- **Task:** close off the free end of a divider's M3 × 0.5 adjusting screw. It stops the thumb nut, so that the nut is not lost and the legs do not open until they collide.
- **Datum:** the screw's end. The stop face must lie 3.3 mm back from it, square to the screw.
- **Nut:** lands with a flat back, 5 mm in diameter, round its threaded bore.
- **Load:** fingers may run the nut up with 0.2 N m. The piece must not come loose.
- **Touch:** it sticks out beside the hand and goes into a cloth pocket, so nothing may scratch or snag.
- **Room:** up to 12 mm beyond the stop face.
- Oily bench. 20,000 a year.

A ball has no edge to catch a hand or pocket. This one is 6.5 mm in diameter, cut flat on the screw's side to an overall length of 5.9 mm. The cut leaves a face 3.8 mm across, which lands wholly on the nut's 5 mm flat.

The screw enters 3.3 mm. The thread runs on to 4.1 mm and the 2.5 mm tapping hole to 4.9 mm, so the screw does not bottom and the tap has room for its lead. A wall 1 mm thick at its centre closes the end. For that the hole is finished with a flat-ended drill: an ordinary 118° point would run 0.75 mm deeper and leave only 0.25 mm. Thread lock holds the ball, because a nut run hard against it tends to unscrew it.

It is turned from 11SMnPb30 bar with the hole outward. Face, hole and thread are cut in one chucking, which keeps the stop face square to the screw, and the parting blade shapes the far half. Tumbling smooths it before blackening.

CAD program (CadQuery, mm):

```python
"""Ball end. The origin is the centre of the stop face; Z points outward along the screw, whose end lies at z = 3.3."""

import cadquery as cq

SCREW_D = 3
PITCH = 0.5
CORE_D = SCREW_D - PITCH
BALL_D, BALL_L = 6.5, 5.9
BALL_TAP = 4.1
BALL_HOLE = 4.9

ball = (
    cq.Workplane("XY")
    .sphere(BALL_D / 2)
    .translate((0, 0, BALL_L - BALL_D / 2))
)
ball = ball.cut(cq.Workplane("XY").rect(2 * BALL_D, 2 * BALL_D).extrude(-BALL_D))
ball = ball.cut(cq.Workplane("XY").circle(CORE_D / 2).extrude(BALL_HOLE))
ball = ball.cut(cq.Workplane("XY").circle(SCREW_D / 2).extrude(BALL_TAP))  # tapped M3

result = ball
```
